A 36 mm wide leakage module stands beside two breaker poles. Design the shell that meets the poles and holds the works; a cover closes it. Measure x from the poles' side face, y forward from the rail face, z up from the rail's centre, in mm.

- Side profile: 80 high, nose 45 high out to y 61.5; up to 65 below centre is free.
- Two 2.2 tapping screws from the poles: y 36.4, z ±23.5, reaching x 10.8.
- Trip sleeve, 3.6 across: y 48.6, z 2.2, swinging 33° about y 46.5, z 8.
- Two 4 mm sleeved leads enter at y 19 to 24, z -51 and -45.5. The module comes on 12 low and is lifted, so that they enter the poles' clamps from below.
- Load screws: x 15 and 29.5, z -32.
- Toroid 21.6 x 6: from x 6.2, y 21.8, z -10.8.
- Solenoid 10 x 10: x 8.4, y 18.4 to 34.9, z 6.5; the back of its frame reaches x 1.5.
- Buttons 5.4 square: x 6.8, z 17.8 and -12.8.
- Board 32 x 46 x 1.6: x 18, y 4 to 5.6, z 8.
- Trip link: turns about y 40.5, z -12.
- Test post, 1.6 across: y 25.6, z 15.2. Test blade 4 x 0.46: x 6.8, y 28.5 to 29, z 14 to 38.3.
- Four 2.4 rivets for the cover: y 58, z ±19; y 9.2, z 35.7; y 7, z -21.5.

Mains inside, bare rail behind. 500,000 a year.

Everything must drop in from one side, so this is an open tray, injection moulded in flame-retardant PA6 with a 1.5 mm floor against the poles and 1.4 mm walls.

I put the main seam at x = 15. It halves the near load screw's well, which then needs no slide. Above the test button the seam steps back to 11.5. The button slots, 5.7 mm wide, are open at the seam, so the buttons go in sideways and the cover closes the slots.

Ribs standing on the floor locate the works: 0.15 to 0.2 mm beside the toroid, 1.7 mm slots for the board, and a walled pocket round the solenoid. The tapping screws bite in 1.9 mm holes through 4.8 mm bosses. A straight slot in the floor, 4.5 mm wide, lets the trip sleeve swing. A second one, 4.2 mm wide, runs 12.5 mm up from the sleeve's place and lets it pass while the module is lifted.

A foot reaches down to take in the leads. Between board and rail, a 1 mm tongue runs 6 mm past the seam, so no straight gap leads through the wall behind it. The tongue ends at z -13.7. Below it the halves only butt, which leaves a straight gap of 4 mm from the board's edge to the rail's lower lip: more than the 3 mm of clearance that a 4 kV surge needs.

The model, in FreeCAD:

```python
"""Module base. Here x = 36 is the poles' side face, y = 0 the rail face with forward negative, and z = 56 the rail's centre."""

from math import acos, atan2, cos, degrees, dist, radians, sin, tan

import FreeCAD as App
import Part
from FreeCAD import Vector

PITCH, WIDTH = 18, 72
MID, HEIGHT, NOSE = 56, 80, 45  # nose: DIN 43880
TOP, BOTTOM = MID + HEIGHT / 2, MID - HEIGHT / 2
BACK, SHOULDER, NOSE_ROOT, FRONT = 5, -38, -42, -61.5
WALL, FLOOR, RIB, DRAFT, PRESS = 1.4, 1.5, 1.2, 0.6, 0.015
HALF = PITCH / 2
RAIL, RAIL_SLOT, RAIL_HOOK = 35.2, 1.3, 1.5  # seat for a top-hat rail EN 60715 TH35-7.5, between the fixed hook and the sprung latches
RAIL_LIFT = 2.2  # room under the rail: lifted against the latches, the case tilts off its hook
LEDGE = MID - RAIL / 2 - RAIL_LIFT
LAP = 1.05
RIVET_D = 2.4
RIVET_HEAD = 3.6
RIVET_SINK = 1
BOSS_D = 5.2
NOSE_RIVETS = [(-58, MID + 19), (-58, MID - 19)]
MODULE_RIVETS = [(-9.2, MID + 35.7), (-7, 34.5)]
SIDE_SCREWS = [(-36.4, MID + 23.5), (-36.4, MID - 23.5)]
MODULE_X, UPPER_SEAM, SEAM = 2 * PITCH, 47.5, 51
FOOT_END, FOOT_BACK, FOOT_FLOOR, FOOT_CATCH = 44, -13, 2.6, 40.9
BEAD_Y = -24
TERMINAL_Z = 32
LOAD_X = SEAM
WELL_D, COLLAR_D, COLLAR_H = 7, 10, 1.5  # the collars keep a finger off the screws
MOUTH_W = 8
MOUTH_Y = (-21, -13.9)
HEAD_STOP, POCKET_BACK = -35.9, (-12.55, -11.5)
TONGUE_Y = -21.75
CAGE_T = 1.21
CAGE_X = 4.15
CAGE_LOW = 4.5
GUIDE_X = CAGE_X + CAGE_T / 2 + 0.15
HANDLE = (-58, 47)
SWING = 78
PIVOT = (-46.5, 64)
CRANK_R = 4.3
CRANK_OFF = 143
LATCH_R = 9.8
LATCH_AT = 160
LATCH_WAY = 292
LATCH_EYE = 3.6
EYE_SKEW = 4
CROSS_R = 6.2
CROSS_AT = 250
SLEEVE_D = 3.6
TRIP = 10
BUTTON_X = 42.8
BUTTON = 5.4
TEST_Z = 73.8
RESET_Z = 43.2
BUTTON_WAY = BUTTON / 2 + 0.15
SEAM_STEP = TEST_Z + BUTTON_WAY
RESET_TAIL = -50.5
RESET_SEAT = -45.1
TRIP_PIVOT = (-40.5, 44)
TRIP_PAD = (-43.5, -42.1)
SOLENOID_X = 44.4
SOLENOID_Z = 62.5
BOBBIN_Y = -33.7
BOBBIN_L = 14
BOBBIN_D = 10
ARMATURE_HEAD = (7.6, 1.3)
FRAME_T = 1.21
FRAME_Y = (BOBBIN_Y - FRAME_T, BOBBIN_Y + BOBBIN_L + FRAME_T + 0.1)
BLADE_Y = -29
BLADE_T = 0.46
BLADE_W = 4
TEST_POST, POST_D, POST_X = (-25.6, 71.2), 1.6, (37.5, 48.5)
TOROID_X = 42.2
TOROID_Z = 45.25
TOROID_D = 21.6
LEAD_WAY = (-27, -16.5)
BOARD, BOARD_AT = (32, 46, 1.6), (54, -4, 64)
LATCHES_X = (HALF, WIDTH - HALF)
LATCH_HALF = 5.5
LATCH_SPRING = (1.9, 19.4)


def polar(centre, r, angle):
    return centre[0] + r * cos(radians(angle)), centre[1] + r * sin(radians(angle))


def bearing(a, b):
    return degrees(atan2(b[1] - a[1], b[0] - a[0]))


def corner(a, b, opposite):
    """The angle of a triangle between its sides a and b."""
    return degrees(acos((a * a + b * b - opposite * opposite) / (2 * a * b)))


def meet(a, ra, b, rb, side):
    return polar(a, ra, bearing(a, b) + side * corner(ra, dist(a, b), rb))


CRANK, CRANK_ON = polar(HANDLE, CRANK_R, CRANK_OFF), polar(HANDLE, CRANK_R, CRANK_OFF - SWING)
LATCH_PIN = polar(PIVOT, LATCH_R, LATCH_AT)
LINK_END = polar(LATCH_PIN, LATCH_EYE, LATCH_WAY + EYE_SKEW)
LINK_L = dist(CRANK, LINK_END)
CLOSE = (bearing(PIVOT, LINK_END) - bearing(PIVOT, meet(PIVOT, dist(PIVOT, LINK_END), CRANK_ON, LINK_L, -1))) % 360
CROSS_PIN = polar(PIVOT, CROSS_R, CROSS_AT)


def box(u0, u1, v0, v1):
    """The corners of a rectangle, as (y, z)."""
    u0, u1 = sorted((u0, u1))
    v0, v1 = sorted((v0, v1))
    return [(u0, v0), (u1, v0), (u1, v1), (u0, v1)]


def narrowing(x, start, end, taper, true_at):
    """How far the draft has moved the sides inward at x."""
    way = x - (start if true_at is None else true_at)
    return tan(radians(taper)) * (way if end > start else -way)


def discs(d, centres, start, end, taper=DRAFT, true_at=None, seam=90):
    """Round pins along x; seam is the bearing of their seam line, best laid where other material hides it."""
    (x0, r0), (x1, r1) = sorted((x, d / 2 - narrowing(x, start, end, taper, true_at)) for x in (start, end))
    axis = Vector(1, 0, 0)
    solids = []
    for y, z in centres:
        foot = Vector(x0, y, z)
        if taper:
            pin = Part.makeCone(r0, r1, x1 - x0, foot, axis)
        else:
            pin = Part.makeCylinder(r0, x1 - x0, foot, axis)
        solids.append(pin.rotated(foot, axis, seam - 90))
    return solids


def oblong(a, b, w, start, end):
    a, b = Vector(start, *a), Vector(start, *b)
    along = (b - a) * (w / 2 / (b - a).Length)
    across = Vector(1, 0, 0).cross(along)
    edges = [Part.LineSegment(a - across, b - across), Part.Arc(b - across, b + along, b + across),
             Part.LineSegment(b + across, a + across), Part.Arc(a + across, a - along, a - across)]
    return Part.Face(Part.Wire([edge.toShape() for edge in edges])).extrude(Vector(end - start, 0, 0))


def drafted(points, start, end, taper, true_at):
    """A prism along x on a polygon, with every side leaning by the taper."""
    sides = list(zip(points, points[1:] + points[:1]))
    turn = 1 if sum(a[0] * b[1] - b[0] * a[1] for a, b in sides) > 0 else -1
    normals = [(turn * (a[1] - b[1]) / dist(a, b), turn * (b[0] - a[0]) / dist(a, b)) for a, b in sides]
    ends = []
    for x in (start, end):
        inset = narrowing(x, start, end, taper, true_at)
        ring = []
        for i, (y, z) in enumerate(points):
            m, n = normals[i - 1], normals[i]
            reach = inset / (1 + m[0] * n[0] + m[1] * n[1])
            ring.append(Vector(x, y + reach * (m[0] + n[0]), z + reach * (m[1] + n[1])))
        ends.append(ring)
    first, last = ends
    rings = [first, last] + [[first[i - 1], first[i], last[i], last[i - 1]] for i in range(len(points))]
    return Part.makeSolid(Part.makeShell([Part.Face(Part.makePolygon(ring + ring[:1])) for ring in rings]))


def pad(profiles, start, end, taper=DRAFT, true_at=None, less=()):
    """Extrudes profiles from start to end along x, narrowing by the draft as it goes."""
    solids = [drafted(profile, start, end, taper, true_at) for profile in profiles]
    if less:
        holes = [drafted(hole, start, end, -taper, true_at) for hole in less]
        solids = [piece for solid in solids for piece in solid.cut(holes).Solids]
    return solids


def mirrored(points):
    return [(y, 2 * MID - z) for y, z in reversed(points)]


def outline():
    """The side profile of the module."""
    seat, nose = RAIL / 2, MID + NOSE / 2
    upper = [(FRONT, nose), (NOSE_ROOT, nose), (SHOULDER, nose + 3.5), (SHOULDER, TOP), (-11, TOP), (-2, TOP - 2), (BACK, TOP - 2)]
    hook = [(BACK, MID + seat - RAIL_HOOK), (RAIL_SLOT, MID + seat - RAIL_HOOK), (RAIL_SLOT, MID + seat), (0, MID + seat)]
    ledge = [(0, LEDGE), (2.4, 36), (4.2, 35), (BACK, 33.8)]
    return upper + hook + ledge + mirrored(upper)


def back_wall():
    """The inside of the wall along the rail seat, with the step above it"""
    return [(3.2, 75.1), (-WALL, 75.1), (-WALL, 37.4)]


def room():
    """The hollow inside the walls"""
    nose = MID + NOSE / 2 - WALL
    upper = [(FRONT + WALL, nose), (NOSE_ROOT + 0.5, nose), (SHOULDER + WALL, nose + 4.3), (SHOULDER + WALL, TOP - 3),
             (-32.3, TOP - 3), (-32.3, TOP - FLOOR), (-11, TOP - FLOOR), (-3.2, TOP - 3.2)]
    rear = [(3.2, TOP - 3.4), *back_wall(), (-3.2, 37.4)]
    return upper + rear + mirrored(upper)


def terminal_ribs():
    """The walls of a cage's pocket, and two pads that keep a loose screw down its well."""
    inner = MID - (TERMINAL_Z - CAGE_LOW - 0.2)
    pads = [box(SHOULDER + 1, HEAD_STOP, *[MID - TERMINAL_Z + way * z for z in (2.9, 5.2)]) for way in (1, -1)]
    return [box(SHOULDER + 1, POCKET_BACK[1], inner, inner + 2), box(*POCKET_BACK, MID - (HEIGHT / 2 - 1), inner + 1), *pads]


def cage_guides():
    """Two rails that take the screwdriver's torque off a cage."""
    return [box(-32.5, -12.2, MID - (TERMINAL_Z + z), MID - (TERMINAL_Z + z + RIB)) for z in (-3.2, 3.8)]


def collar(x, z):
    """One half of the collar round a screw well."""
    def at(y, radius):
        return Vector(x, SHOULDER + y, z + radius)

    rim, r = COLLAR_D / 2, COLLAR_H - 0.1
    start, end = at(-COLLAR_H, rim - r), at(r - COLLAR_H, rim)
    middle = at(r - COLLAR_H - r * cos(radians(45)), rim - r + r * sin(radians(45)))
    straight = Part.makePolygon([start, at(-COLLAR_H, 0), at(0.6, 0), at(0.6, rim), end])
    section = Part.Face(Part.Wire([*straight.Edges, Part.Arc(end, middle, start).toShape()]))
    return section.revolve(at(0, 0), Vector(0, -1, 0), 180)


def well(x, z):
    foot, axis = Vector(x, SHOULDER - COLLAR_H - 1, z), Vector(0, 1, 0)
    return Part.makeCylinder(WELL_D / 2, HEAD_STOP + 0.2 - foot.y, foot, axis).rotated(foot, axis, 90)


def foot_outline():
    return [(SHOULDER, BOTTOM + 0.5), (SHOULDER, 0), (-30.4, 0), (-27.8, 1.3), (FOOT_BACK, 1.3), (FOOT_BACK, BOTTOM + 0.5)]


floor, under = MODULE_X + FLOOR, BUTTON_X - BUTTON_WAY
slots = [BOARD_AT[2] + s * BOARD[1] / 2 for s in (-1, 1)]
bobbin = (FRAME_Y[0] - 0.05, FRAME_Y[1] + 0.05, SOLENOID_Z - BOBBIN_D / 2 - 0.05, SOLENOID_Z + BOBBIN_D / 2 + 0.05)

base = pad([outline()], SEAM, MODULE_X)[0]
base = base.fuse(discs(1.6, [(BEAD_Y, TOP)], SEAM, MODULE_X, seam=270)).removeSplitter()
base = base.cut(pad([room()], SEAM, floor))

# Ribs round the load terminals, behind the empty mouth, and along the board's edges
base = base.fuse(
    pad([*terminal_ribs(), box(-6, -2.8, 32.7, 36.3), box(-6.9, -1, slots[0] - 1.3, slots[0] + 1.2)], floor, SEAM)
    + discs(BOSS_D, [MODULE_RIVETS[1]], floor, SEAM, seam=0)
    + discs(BOSS_D, [NOSE_RIVETS[1]], floor, SEAM, seam=180)
    + pad([box(-22.4, -10.6, 91.3, TOP - 0.8), box(-6.9, -2.7, slots[1] - 1.2, slots[1] + 1.3),
           box(-9, -6, slots[1] + 0.1, 90.5)], floor, UPPER_SEAM, less=[box(*MOUTH_Y, 92.5, TOP)])
    + discs(BOSS_D, [MODULE_RIVETS[0]], floor, UPPER_SEAM)
).removeSplitter()
board_end = BOARD_AT[0] - BOARD[0] / 2
base = base.cut(pad([box(BOARD_AT[1] - BOARD[2] - 0.05, BOARD_AT[1] + 0.05, slots[0] - 0.05, slots[1] + 0.05)],
                    BOARD_AT[0] + 8, board_end, true_at=board_end))
base = base.cut(pad([box(-70, 10, SEAM_STEP, 110)], SEAM, UPPER_SEAM))
base = base.cut(pad([box(*MOUTH_Y, TOP - 2, TOP + 1)], UPPER_SEAM, UPPER_SEAM - MOUTH_W / 2))
screws = [(UPPER_SEAM, MID + TERMINAL_Z), (LOAD_X, MID - TERMINAL_Z)]
base = base.fuse([collar(x, z) for x, z in screws]).removeSplitter()
base = base.cut([well(x, z) for x, z in screws])
base = base.fuse(
    pad([box(SHOULDER + WALL - 0.1, SHOULDER + WALL + 1.1, 83.5, TOP - 2.5)], floor, UPPER_SEAM, true_at=UPPER_SEAM)  # the floor of the empty well
    + pad([foot_outline()], FOOT_END, MODULE_X, true_at=SEAM)
).removeSplitter()
base = base.cut(pad([box(SHOULDER + WALL, FOOT_BACK - WALL, FOOT_FLOOR, BOTTOM + 0.05)], FOOT_END, FOOT_CATCH))
base = base.cut(pad([box(-36, -15, FOOT_FLOOR + 0.1, BOTTOM - 0.05)], FOOT_CATCH, floor, true_at=floor))

# The way of the leads, the cage's guides and the pocket below the rail seat
base = base.fuse(pad(cage_guides(), floor, LOAD_X - GUIDE_X - WALL - 0.05, less=[box(-27.2, -16.3, 0, MID)])).removeSplitter()
base = base.cut(pad([box(-36, -15, FOOT_FLOOR + 0.1, 13.2), box(*LEAD_WAY, 10, 31)], floor + 1, MODULE_X, taper=0))
base = base.cut(pad([box(*LEAD_WAY, 16, 31), box(LEAD_WAY[0], -12.9, 15, 17.8)], SEAM, floor, true_at=floor))
base = base.cut(pad([[(-1.8, LATCH_SPRING[1]), (3.6, LATCH_SPRING[1]), (3.6, 33.4), (2, 34.7), (-1.8, 34.7)]], SEAM, floor))
base = base.fuse(
    pad([box(-1.6, -0.1, 18.1, 19.2),
         [(-1.6, 34.9), (2.1, 34.9), (3.9, 33.4), (3.9, 32.2), (4.9, 32.2), (4.9, 33.8), (4.1, 34.9), (2.3, 35.9), (-1.6, 36.1)]],
        SEAM - 1, LATCHES_X[1] - LATCH_HALF - 0.2)
).removeSplitter()

# Bosses and pockets of the trip unit
base = base.fuse(
    discs(4.8, [SIDE_SCREWS[0]], floor, UPPER_SEAM, seam=135)
    + discs(4.8, [SIDE_SCREWS[1]], floor, UPPER_SEAM, seam=225)
    + discs(BOSS_D, [NOSE_RIVETS[0]], floor, under, taper=0)
    + discs(2.8, [TRIP_PIVOT], floor, 47, taper=0.5, true_at=42)
).removeSplitter()
base = base.fuse(
    pad([box(RESET_SEAT, RESET_SEAT + 1.8, RESET_Z - 3.9, RESET_Z + 2.7), box(FRONT + 1, RESET_SEAT + 1.8, RESET_Z - 4.1, RESET_Z - 2.9),
         box(FRONT + 1, -56.3, RESET_Z + 2.9, RESET_Z + 4.1)], floor, BUTTON_X + BUTTON_WAY, true_at=BUTTON_X)
    + pad([box(RESET_SEAT - 0.8, RESET_SEAT + 1, RESET_Z + z0, RESET_Z + z1) for z0, z1 in ((1.75, 2.7), (-3.5, -1.75))],
          floor, BUTTON_X + 1.5, true_at=BUTTON_X)
    + pad([box(RESET_SEAT - 0.8, RESET_SEAT + 1, RESET_Z - 2, RESET_Z + 2)], floor, BUTTON_X - 1.75, true_at=BUTTON_X)
    + pad([box(FRONT + 1, RESET_TAIL + 1, RESET_Z - 3.5, RESET_Z - 1.6)], floor, under, taper=0)
).removeSplitter()
base = base.fuse(
    pad([box(bobbin[0] - RIB, bobbin[1] + RIB, bobbin[2] - RIB, bobbin[3] + RIB)], floor, 40.4, taper=0, less=[box(*bobbin)])
    + pad([box(bobbin[0], bobbin[1], bobbin[2] - RIB, bobbin[2]), box(bobbin[0], bobbin[1], bobbin[3], bobbin[3] + RIB),
           box(-34, -32.8, bobbin[3], TEST_Z + 2.6)], floor, 40.6, taper=0)
    + [oblong(TEST_POST, (TEST_POST[0], bobbin[3] + 2.1), 3.8, floor, 40.6)]
).removeSplitter()
base = base.fuse(
    pad([box(bobbin[0], -28.5, z0, z1) for z0, z1 in ((bobbin[2] - RIB, bobbin[2]), (bobbin[3], bobbin[3] + RIB))]
        + [box(-34, -32.8, bobbin[3], TEST_Z + 2.6)], 40.6, BUTTON_X + 1.65)
).removeSplitter()
base = base.cut(pad([box(-35, -32, TEST_Z - 1.5, TEST_Z + 1.5)], BUTTON_X + 2, BUTTON_X - 1.65))
stop = TRIP_PAD[0] - ARMATURE_HEAD[1] - 0.2  # keeps the armature in its coil
base = base.fuse(pad([box(stop - 1.3, stop, SOLENOID_Z - 1, SOLENOID_Z + 4)], floor, SOLENOID_X - 0.5, true_at=SOLENOID_X - 2)).removeSplitter()
base = base.cut(discs(POST_D - PRESS, [TEST_POST], 41, POST_X[0], taper=0))
base = base.fuse(
    pad([box(BLADE_Y + BLADE_T, BLADE_Y + BLADE_T + 4, 89, 90.4), box(BLADE_Y - 2, BLADE_Y, 92.9, 94.7), box(BLADE_Y - 1.5, BLADE_Y, 86.9, 88)],
        floor, BUTTON_X + BLADE_W / 2, true_at=BUTTON_X + BLADE_W / 2)
    + pad([box(BLADE_Y - 0.5, BLADE_Y + BLADE_T + 0.5, 87.5, 94.7)], floor, BUTTON_X - BLADE_W / 2)
).removeSplitter()
for side in (1, -1):
    rim = TONGUE_Y + side * (TOROID_D / 2 + 0.1)
    base = base.fuse(
        pad([box(rim, rim + side * RIB, TOROID_Z - 4, TOROID_Z + 4)], floor, TOROID_X + 4)
        + pad([box(rim + side * 0.5, rim - side * 4, TOROID_Z - 0.8, TOROID_Z + 0.8)], floor, TOROID_X)
    ).removeSplitter()
base = base.fuse(
    pad([box(-WALL - LAP, -1, 42, 75.1)], SEAM, floor, taper=-DRAFT)  # laps the seam between board and rail
    + pad([box(-WALL - LAP, -WALL - 0.05, 42.3, 75.1)], SEAM, SEAM + 6)
).removeSplitter()

# Slots in the base's front, which two tongues of the cover close up to the buttons
base = base.cut(pad([box(FRONT - 1, FRONT + WALL + 0.2, z - BUTTON_WAY, z + BUTTON_WAY) for z in (TEST_Z, RESET_Z)], SEAM, under, true_at=under))
rivets = MODULE_RIVETS + NOSE_RIVETS
base = base.cut(discs(RIVET_D + 0.1, rivets, MODULE_X, MODULE_X + 1.5 * PITCH, taper=-DRAFT))
base = base.cut(discs(RIVET_HEAD + 0.6, rivets, MODULE_X, MODULE_X + RIVET_SINK, taper=0))
base = base.cut(discs(1.9, SIDE_SCREWS, MODULE_X, UPPER_SEAM))
cross_slot = [polar(PIVOT, CROSS_R - 0.1, CROSS_AT + a) for a in (-CLOSE, TRIP)]
base = base.cut([oblong(*cross_slot, SLEEVE_D + 0.9, MODULE_X, floor),
                 oblong(CROSS_PIN, (CROSS_PIN[0], CROSS_PIN[1] + 12.5), SLEEVE_D + 0.6, MODULE_X, floor)])

result = base.removeSplitter()
Part.show(result)
```
